- Passes the drive from one pinion to another in a small greased gearbox, without changing the speed between them.
- Its axis is a fixed 3 mm steel shaft. The pinions' axes lie 13.5 mm in front and 13.5 mm behind.
- Both pinions: 12 teeth, module 0.5, 20°, profile shift +0.4.
- Along the shaft it has 4.7 mm between a neighbouring gear's face (zero) and a fixed face. The rear pinion's teeth end at 4.4 mm; the front pinion's run past both faces.
- The housing leaves 11 mm radius.
- Tooth force: 30 N at each pinion when the output is held; about 60 rpm when free.
- Put in by hand, so a wrong way round should be impossible.
- Quantity: 2,000 a year.

Centres of 13.5 mm at module 0.5 add up to 54 teeth, so with 12-tooth pinions this gear has 42. A shift of −0.4 balances theirs and keeps the centre distance. The tips reach 10.75 mm, inside the housing's 11.

It is 4.5 mm wide, which leaves 0.2 mm of end play. The rear pinion covers 4.3 mm of that. With a form factor of 0.35, the held output stresses the teeth to 30 / (4.3 × 0.5 × 0.35) = 40 MPa. Acetal bears this, and runs on the steel shaft with a 3.08 mm bore and grease.

Both tooth forces push the same way, so the shaft carries 60 N, or about 5 MPa in the bore. The hub therefore keeps the full width.

Between hub and rim, both faces are recessed to a 1.4 mm web, so that the moulding cools evenly and the teeth stay round. The recesses are alike, and the gear works either way round.

The model, in CadQuery:

```python
"""Final gear. An idler between the rear pinion and the front pinion; it runs loose on its shaft, either way round."""

import math
import cadquery as cq

WEB_T = 1.4
MODULE, PRESSURE, SHIFT, ADDENDUM, DEDENDUM, ROOT_ROUND, BACKLASH = 0.5, 20, 0.4, 0.9, 1.25, 0.27, 0.04
PINION_TEETH = 12
WHEEL_TEETH = 42
SHAFT_BORE = 3.08
FINAL_W = 4.5
GEAR_RIM_R = 8.4
BOSS_D = 5.4


def revolved(*points):
    """Round piece about Z from its half section (radius, height)."""
    return cq.Workplane("XZ").polyline(points).close().revolve(360, (0, 0), (0, 1))


ROOT_R = 0.5


def half_tooth(teeth, shift, r):
    """Half the angle that an involute tooth takes at the radius r, without backlash."""
    alpha = math.radians(PRESSURE)
    at = math.acos(min(MODULE * teeth / 2 * math.cos(alpha) / r, 1))
    return (math.pi / 2 + 2 * shift * math.tan(alpha)) / teeth + math.tan(alpha) - alpha - math.tan(at) + at


def gear(teeth, width):
    """Involute gear with round roots. A wheel has a tooth on +X, a pinion a gap."""
    pinion = teeth <= PINION_TEETH
    shift, pitch = SHIFT if pinion else -SHIFT, MODULE * teeth / 2
    tip, root = pitch + MODULE * (shift + ADDENDUM), pitch + MODULE * (shift - DEDENDUM)
    foot = max(root + ROOT_ROUND, pitch * math.cos(math.radians(PRESSURE)))
    middle = (foot + tip) / 2

    def point(k, r, side):
        angle = 2 * math.pi * (k + pinion / 2) / teeth + side * (half_tooth(teeth, shift, r) - BACKLASH / 2 / pitch)
        return r * math.cos(angle), r * math.sin(angle)

    outline = cq.Workplane("XY").moveTo(*point(0, foot, -1))
    for k in range(teeth):
        outline = (
            outline.threePointArc(point(k, middle, -1), point(k, tip, -1))
            .lineTo(*point(k, tip, 1))
            .threePointArc(point(k, middle, 1), point(k, foot, 1))
            .threePointArc(point(k + 0.5, root, 0), point(k + 1, foot, -1))
        )
    return outline.close().extrude(width)


def bore(d, length, lead=0.2):
    """A bore with a lead-in at each end."""
    return revolved((0, 0), (d / 2 + lead, 0), (d / 2, lead), (d / 2, length - lead), (d / 2 + lead, length), (0, length))


web, hub = (FINAL_W - WEB_T) / 2, BOSS_D / 2
recess = (
    revolved((hub, 0), (hub + 0.1, web), (GEAR_RIM_R - 0.1, web), (GEAR_RIM_R, 0))
    .faces(">Z")
    .edges()
    .fillet(ROOT_R)
)

result = (
    gear(WHEEL_TEETH, FINAL_W)
    .cut(recess)
    .cut(recess.mirror("XY", (0, 0, FINAL_W / 2)))
    .cut(bore(SHAFT_BORE, FINAL_W))
)
```
